Two of these uprights per machine, 600 a year, hold the cross beam of a bench dispenser over its bed. With y back from the machine's front and z up from the bench, the bed's edge has M6 threads at z 101, y 325, 372 and 419, and a 5 mm dowel at y 348 and a 5 mm diamond pin at y 396; the beam's end has M6 threads at y 345.5, z 427, 468, 490 and 531, a diamond pin at z 447 and a dowel at z 511. Two M4 buffers sit at y 317, z 435 and 523, and a hex key passes at y 349, z 479. Covers lie against the front edge at y 311.5 (M3 at z 148 and 398, M4 at z 447 and 511) and near the rear (M3 at z 425 and 460), inside y 432.5 and below z 543.5. Cables and hoses up to 4.5 mm thick cross at y 397 to 421, z 496 to 501; others pass under the plate, up to z 80. The drive pushes the beam sideways with 135 N, shared by the pair; sway stays under 0.1 mm.

Sway decides the thickness. Each upright takes 68 N over 307 mm between bed and beam. A plate 15 mm thick and 120.6 wide gives 68 x 307³ / (12 x 69,000 x 33,900) = 0.07 mm, provided that both joints stay square.

It is milled from 6061-T6 and anodised. Aluminium is quick to cut, and 15 mm leaves room for M3 and M4 threads in the edges.

All cross holes go right through, and the dowel holes have a lead-in on both faces. The plate is therefore symmetrical about its middle, and one part serves left and right.

The cable way is a notch 11.6 mm high, open to the rear, so cables are laid in sideways with their plugs on. Its 4.5 mm inner corners suit an end mill. The notch lies behind the beam's screws, where it takes nothing from their seats.

The part in OpenSCAD (millimetres):

```openscad
// Column.

$fn = 96;
eps = 0.01;

SHEET = 1.5;
NEST = 0.4;
PLATE = 15;  // thickness of the column, and of the beam
PITCH = [[3, 0.5], [4, 0.7], [5, 0.8], [6, 1], [8, 1.25]];
CLEAR = [[3, 3.4], [4, 4.5], [5, 5.5], [6, 6.6], [8, 9]];
DOWEL = 5;
LEAD_IN = 0.3;
BED_Z = [95, 107];
COLUMN_Y = [310, 434];
TOP_Z = 545;
COLUMN_PLATE_Y = [COLUMN_Y[0] + SHEET, COLUMN_Y[1] - SHEET - NEST];
COLUMN_PLATE_Z = [85, TOP_Z - 2];
COLUMN_SCREWS_Z = [148, 398];
COLUMN_NOTCH_Y = 391;  // cable way from the duct into the beam
COLUMN_NOTCH_Z = [492.2, 503.8];
COLUMN_NOTCH_R = 4.5;
BED_BOLTS_Y = [325, 372, 419];
BED_DOWELS_Y = [348, 396];
BEAM_BOLTS = [-52, -11, 11, 52];  // from the beam's middle
BEAM_DOWELS = [-32, 32];
BEAM_Z = 413;
BEAM_SEAT_Y = 338;
BEAM_MID = (BEAM_Z + TOP_Z) / 2;
SPACER_SCREWS_Z = [BEAM_MID - 32, BEAM_MID + 32];
KEY_HOLE = [BEAM_SEAT_Y + 11, BEAM_MID];  // a hex key passes here to the screw in the beam's end that tightens the drive's belt
BEAM_BACK_SCREWS_Z = [425, 460];
SPREAD = 44;
X_BUFFER_Z = 21;
SIDES = [-1, 1];

BED_MID = (BED_Z[0] + BED_Z[1]) / 2;
BEAM_SEAT_MID = BEAM_SEAT_Y + PLATE / 2;
COLUMN_BOLTS = concat([for (y = BED_BOLTS_Y) [y, BED_MID]],
                      [for (z = BEAM_BOLTS) [BEAM_SEAT_MID, BEAM_MID + z]]);
COLUMN_DOWELS = concat([for (y = BED_DOWELS_Y) [y, BED_MID]],
                       [for (z = BEAM_DOWELS) [BEAM_SEAT_MID, BEAM_MID + z]]);
COLUMN_BUFFERS = [for (side = SIDES) [BEAM_SEAT_Y - X_BUFFER_Z, BEAM_MID + side * SPREAD]];

front = COLUMN_PLATE_Y[0];
rear = COLUMN_PLATE_Y[1];
low = COLUMN_PLATE_Z[0];
high = COLUMN_PLATE_Z[1];

// Puts children, drawn along z, at spots (y, z) and along x.
module on_x(spots) {
    for (s = spots)
        translate([0, s[0], s[1]])
            rotate([0, 90, 0])
                children();
}

// A hole through the plate.
module drilled(d) {
    cylinder(d = d, h = PLATE + 2 * eps, center = true);
}

// A hole through the plate for a dowel, with a lead-in at both ends.
module reamed(d) {
    r = d / 2;
    end = PLATE / 2;
    rotate_extrude()
        polygon([
            [0, -end - eps], [r + LEAD_IN + eps, -end - eps], [r, -end + LEAD_IN],
            [r, end - LEAD_IN], [r + LEAD_IN + eps, end + eps], [0, end + eps]
        ]);
}

// A blind thread down from z = 0, with the tap drill's hole under it.
module tapped(m, depth) {
    pitch = lookup(m, PITCH);
    core = m - pitch;
    floor_z = depth + 2 * pitch;
    rotate_extrude()
        polygon([
            [0, eps], [m / 2, eps], [m / 2, -depth], [core / 2, -depth],
            [core / 2, -floor_z], [0, -floor_z - 0.3 * core]
        ]);
}

module notch() {
    hull() {
        for (z = [COLUMN_NOTCH_Z[0] + COLUMN_NOTCH_R, COLUMN_NOTCH_Z[1] - COLUMN_NOTCH_R])
            translate([COLUMN_NOTCH_Y + COLUMN_NOTCH_R, z])
                circle(r = COLUMN_NOTCH_R);
        translate([rear, COLUMN_NOTCH_Z[0]])
            square([1, COLUMN_NOTCH_Z[1] - COLUMN_NOTCH_Z[0]]);
    }
}

module column() {
    difference() {
        rotate([90, 0, 90])
            linear_extrude(height = PLATE, center = true)
                difference() {
                    translate([front, low])
                        square([rear - front, high - low]);
                    notch();
                }

        on_x(COLUMN_BOLTS) drilled(lookup(6, CLEAR));
        on_x(COLUMN_DOWELS) reamed(DOWEL);
        on_x(COLUMN_BUFFERS) drilled(4);
        on_x([KEY_HOLE]) drilled(lookup(4, CLEAR));

        for (z = COLUMN_SCREWS_Z)
            translate([0, front, z]) rotate([90, 0, 0]) tapped(3, 8);
        for (z = SPACER_SCREWS_Z)
            translate([0, front, z]) rotate([90, 0, 0]) tapped(4, 10);
        for (z = BEAM_BACK_SCREWS_Z)
            translate([0, rear, z]) rotate([-90, 0, 0]) tapped(3, 8);
    }
}

column();
```
